On a soldering machine, an air cylinder's rod sticks out at the top and sinks 50 mm as the head comes down. This part ends that stroke, and also serves as a parking place for a fume hose.

- Datum: the cylinder's flat top, with the head down.
- The rod is 8 mm. Its M8 x 1.25 thread begins at the datum and runs 34 mm up; below that it is plain and passes a seal, which no thread may enter.
- The stop must be adjustable by hand, to shorten the stroke by up to 8 mm, and be locked by a 4 mm thick nut.
- It meets the cylinder with up to 62 N.
- The hose's rubber cuff has a 26.3 mm bore and is pushed on from above. Air from the hose must still escape, through at least 200 mm², also with the head down.
- 1,200 a year.

Shortening the stroke means screwing the collar down past the end of the rod's thread. Its lowest 8 mm are therefore bored to 8.5 mm and run over the plain rod, with 12 mm of M8 thread above.

The cuff stretches 1.7 mm over a 28 mm body and stops on a 31 mm lip. Eight 6 mm ports on a 19.5 mm circle give 226 mm². They leave 1.25 mm to the rim and about 1.5 mm between them. A nose 13 mm across and 3 mm high holds their lower ends off the cylinder, so air leaves sideways through π x 25.5 x 3 = 240 mm². The nose's face, from 8.5 to 12.6 mm, bears 62 N at 0.9 MPa.

At that pressure 6061 is ample. The collar is turned and knurled for the fingers, then the ports are drilled on the mill.

CAD program (CadQuery, mm):

```python
"""Stop collar."""

import cadquery as cq

ROD_D = 8
COLLAR_D = 28
COLLAR_H = 20
COLLAR_SKIRT = 8  # runs down over the plain rod to shorten the stroke, so no thread enters the seal
COLLAR_PORTS, COLLAR_PORT_D, COLLAR_PORT_CIRCLE = 8, 6, 19.5  # they keep the hose open while its cuff sits on the collar
COLLAR_NOSE_D, COLLAR_NOSE_H, COLLAR_LIP_D, CUFF_SEAT = 13, 3, 31, 4  # nose and lip hold ports and cuff clear of the cylinder with the head down


def turned(outside, inside):
    """A body of revolution about z, from outlines of (diameter, z)."""
    half = [(d / 2, z) for d, z in outside + inside[::-1]]
    return cq.Workplane("XZ").polyline(half).close().revolve(360, (0, 0, 0), (0, 1, 0))


COLLAR_OUT = [(COLLAR_NOSE_D - 0.4, 0), (COLLAR_NOSE_D, 0.2), (COLLAR_NOSE_D, COLLAR_NOSE_H), (COLLAR_LIP_D, COLLAR_NOSE_H), (COLLAR_LIP_D, CUFF_SEAT),
              (COLLAR_D, CUFF_SEAT), (COLLAR_D, COLLAR_H - 1), (COLLAR_D - 0.8, COLLAR_H)]
COLLAR_IN = [(ROD_D + 0.5, 0), (ROD_D + 0.5, COLLAR_SKIRT), (ROD_D, COLLAR_SKIRT), (ROD_D, COLLAR_H)]

ports = (
    cq.Workplane("XY")
    .polarArray(COLLAR_PORT_CIRCLE / 2, 0, 360, COLLAR_PORTS)
    .circle(COLLAR_PORT_D / 2)
    .extrude(COLLAR_H + 1)
)
collar = turned(COLLAR_OUT, COLLAR_IN).cut(ports)

result = collar
```
